Inside a back-pedal brake hub, the left end needs a fixed member that carries the shell's bearing, spreads the brake sleeve and passes its torque to an outside arm. All distances are leftward from the hub's middle. The axle is M10 x 1. Twenty-two 3/16 in balls run on a 40 mm circle at 33 mm, in a shell bore of 44.8 mm. A slit bronze sleeve, 31.7 mm in bore, has a 13 degree mouth that opens from 21.9 to 27.3 mm, and its slit is 8.4 mm wide. An 8 x 7 x 20 key, centred at 20 mm, must stand in that slit up to 18.2 mm from the axis. A moving wedge starts at 3.5 mm and advances up to 5 mm as the sleeve wears. The arm is 3 mm thick, at 45 to 48 mm. Braking brings 4.2 kN of thrust and about 53 Nm; 30,000 a year.

One turned piece does all three jobs and keeps track and taper true to each other. It is 16MnCr5, case hardened, with both surfaces ground.

The taper falls from 35.2 mm diameter at 29.5 mm to 31 mm at 20.4 mm. Its 13 degrees are well above the 6.8 degree friction angle of greased bronze on steel (0.12), so the sleeve slides off when the foot eases. A 31 mm barrel carries on inside the sleeve and stops at 8.5 mm, exactly where the wedge arrives when the sleeve is worn out.

The key lies in a round-ended seat with its floor 11.2 mm from the axis. It stands 2.7 mm out of the barrel, and 6 mm of metal remains under it.

Outside the balls, a 43.8 mm lip leaves 0.5 mm to the shell and shields the grease. The end is a 30 mm boss with flats 16 mm apart, 2.9 mm long, so a nut, through a 20 mm washer that reaches past the flats, clamps the arm and not the boss. The thread runs only over the outer 12 mm.

The part in CadQuery (millimetres):

```python
"""Brake cone. z = 0 is the hub's middle and z runs to the right, so distances leftward are negative."""

from math import radians, sqrt, tan
import cadquery as cq

SHELL_RING_R = 20
SHELL_RING_TRACK = 2.4
SHELL_BALLS = (-33, 31)
ARM_R = 15
ARM_AF = 16
BRAKE_ANGLE = 13
TAPER_R = (15.5, 17.6)
CONE_FOOT = -29.5
CONE_NOSE = -8.5
KEY = (8, 7, 20)
KEY_AT = -20
KEY_TOP = 18.2

SHIELD_R = SHELL_RING_R + SHELL_RING_TRACK - 0.5


def up_taper(r):
    """How far from its narrow end a brake taper has this radius."""
    return (r - TAPER_R[0]) / tan(radians(BRAKE_ANGLE))


CONE_NECK = CONE_FOOT + up_taper(TAPER_R[1])


def flats(across, bottom, top):
    depth = 30 - across / 2
    y = across / 2 + depth / 2
    return (
        cq.Workplane("XY", origin=(0, 0, bottom))
        .pushPoints([(0, y), (0, -y)])
        .rect(60, depth)
        .extrude(top - bottom)
    )


def make_brake_key():
    """What an end mill sweeps on the side x > 0."""
    return (
        cq.Workplane("YZ", origin=(KEY_TOP - KEY[1], 0, KEY_AT))
        .slot2D(KEY[2], KEY[0], 90)
        .extrude(KEY[1])
    )


lip = SHELL_BALLS[0] - SHELL_RING_TRACK
# The rounded corner in which balls run
track_mid = SHELL_RING_TRACK * sqrt(0.5)

body = (
    cq.Workplane("XZ")
    .moveTo(5, -47.9)
    .lineTo(ARM_R, -47.9)
    .lineTo(ARM_R, -45)
    .lineTo(17, -45)
    .lineTo(SHIELD_R, -41)
    .lineTo(SHIELD_R, lip)
    .lineTo(SHELL_RING_R, lip)
    .threePointArc(
        (SHELL_RING_R - track_mid, SHELL_BALLS[0] - track_mid),
        (SHELL_RING_R - SHELL_RING_TRACK, SHELL_BALLS[0]),
    )
    .lineTo(TAPER_R[1], CONE_FOOT)
    .lineTo(TAPER_R[0], CONE_NECK)
    .lineTo(TAPER_R[0], CONE_NOSE)
    .lineTo(5.25, CONE_NOSE)
    .lineTo(5.25, -36)
    .lineTo(5, -36)
    .close()
    .revolve(360, (0, 0, 0), (0, 1, 0))
)

result = body.cut(flats(ARM_AF, -48, -45)).cut(make_brake_key())
```
